Background: a robot's two driven floor wheels are sprung, and can be drawn up. This part joins one wheel drive to its pivot. Datum: the wheel's axis, y toward the rear, z up.

Requirements:
- A gearbox fits on the inner face and a bearing housing on the outer one. Both centre on a 62 mm spigot, 5 mm long or less, and share four M6 screws on an 82 mm circle. Wheel and gearbox must run in line.
- Pivot tube, 36 mm outside, at y = −230, z = 60.
- A spring seat at y = −80 (58 mm long, z = −24 to −14) and a lifting tail at y = 80 (50 mm long, z = 18 to 28) are attached outboard. The spring pushes down with 680 to 1,060 N; the tail is lifted with 605 N.
- The wheel's middle runs 99 mm outboard of this part's mid-plane and carries up to 800 N.
- Nothing lower than z = −60.
- Wet floors; 100 a year.

The wheel stands well outboard, so the arm is twisted more than it is bent: 800 N × 99 mm = 79 N m. In a plate 10 mm thick and about 100 mm deep that gives 3 × 79,000/(100 × 10²) = 24 MPa. The 10 mm also holds both spigots in one bore and gives the pivot tube, spring seat and tail a stiff wall to be welded to.

I cut it by laser from S235 plate. Welding would pull a finished bore out of true, so the laser leaves it at 60 mm and it is bored to 62 afterwards. Gearbox and housing then centre on the same surface.

The four screw holes are 7 mm, since the spigots do the locating. The plate runs up to the pivot and back past the wheel's axis to carry the tail, and its lowest edge is at z = −52. The outline is broken by 0.3 mm on both faces for the hands that fit it. After welding the arm is painted against the wet; the bore and the faces under gearbox and housing are kept clear of paint, which would creep there and slacken the screws, and are greased instead.

The part in FreeCAD (millimetres):

```python
"""Swing arm."""

import math
import FreeCAD as App
import Part
from FreeCAD import Vector

EDGE_BREAK = 0.3  # sheets that a hand meets, and that are too large to tumble, are brushed on both faces as flat blanks
AXLE_Z = 100
DRIVE_Y = 70
PIVOT_Y = -160
PIVOT_Z = 160
ARM_T = 10
PILOT_D = 62
HUB_PCD = 82
TAIL_Z = 118
STOP_Y = 150
X = Vector(1, 0, 0)


def sin(a):
    return math.sin(math.radians(a))


def cos(a):
    return math.cos(math.radians(a))


def ring(r, count, start=0):
    return [(r * cos(start + 360 * k / count), r * sin(start + 360 * k / count)) for k in range(count)]


def holes(shape, points, way, d, depth):
    return shape.cut([Part.makeCylinder(d / 2, depth, Vector(*p), way) for p in points])


def outline(points):
    """A closed polygon in the YZ plane; a third number rounds a corner."""
    corners = [Vector(0, p[0], p[1]) for p in points]
    starts, ends, arcs = [], [], []
    for i, p in enumerate(points):
        corner = corners[i]
        radius = p[2] if len(p) > 2 else 0
        if not radius:
            starts.append(corner)
            ends.append(corner)
            arcs.append(None)
            continue
        a = (corners[i - 1] - corner).normalize()
        b = (corners[(i + 1) % len(corners)] - corner).normalize()
        half = a.getAngle(b) / 2
        reach = radius / math.tan(half)
        middle = corner + (a + b).normalize() * (radius / math.sin(half) - radius)
        starts.append(corner + a * reach)
        ends.append(corner + b * reach)
        arcs.append(Part.Arc(starts[-1], middle, ends[-1]).toShape())
    edges = []
    for i, arc in enumerate(arcs):
        edges.append(Part.LineSegment(ends[i - 1], starts[i]).toShape())
        if arc:
            edges.append(arc)
    return Part.Face(Part.Wire(edges))


def break_edges(sheet, t, size):
    """Chamfers a sheet's outline on both faces; round holes and the short edges through its thickness t stay square."""
    return sheet.makeChamfer(size, [e for e in sheet.Edges if e.BoundBox.XLength < t / 2 and len(e.Vertexes) > 1])


HUB_SCREWS = ring(HUB_PCD / 2, 4, 45)
TUBE_D = 36
edge = EDGE_BREAK

y, z = PIVOT_Y - DRIVE_Y, PIVOT_Z - AXLE_Z
end, tail = STOP_Y + 25 - DRIVE_Y, TAIL_Z - AXLE_Z
p = outline([
    (52, -52, 30),
    (52, tail - 10, 10),
    (end, tail - 5, 5),
    (end, tail + ARM_T + 6, 5),
    (40, 54, 30),
    (-50, 54),
    (y + 40, z + 30, 60),
    (y - 30, z + 30, 26),
    (y - 30, z - 28, 26),
    (-50, -52, 60),
]).extrude(X * ARM_T)
p = holes(p, [(0, 0, 0)], X, PILOT_D, ARM_T)
p = holes(p, [(0, y, z)], X, TUBE_D + 0.1, ARM_T)
p = holes(p, [(0, *q) for q in HUB_SCREWS], X, 7, ARM_T)
p = break_edges(p, ARM_T, edge)

result = p
Part.show(result)
```
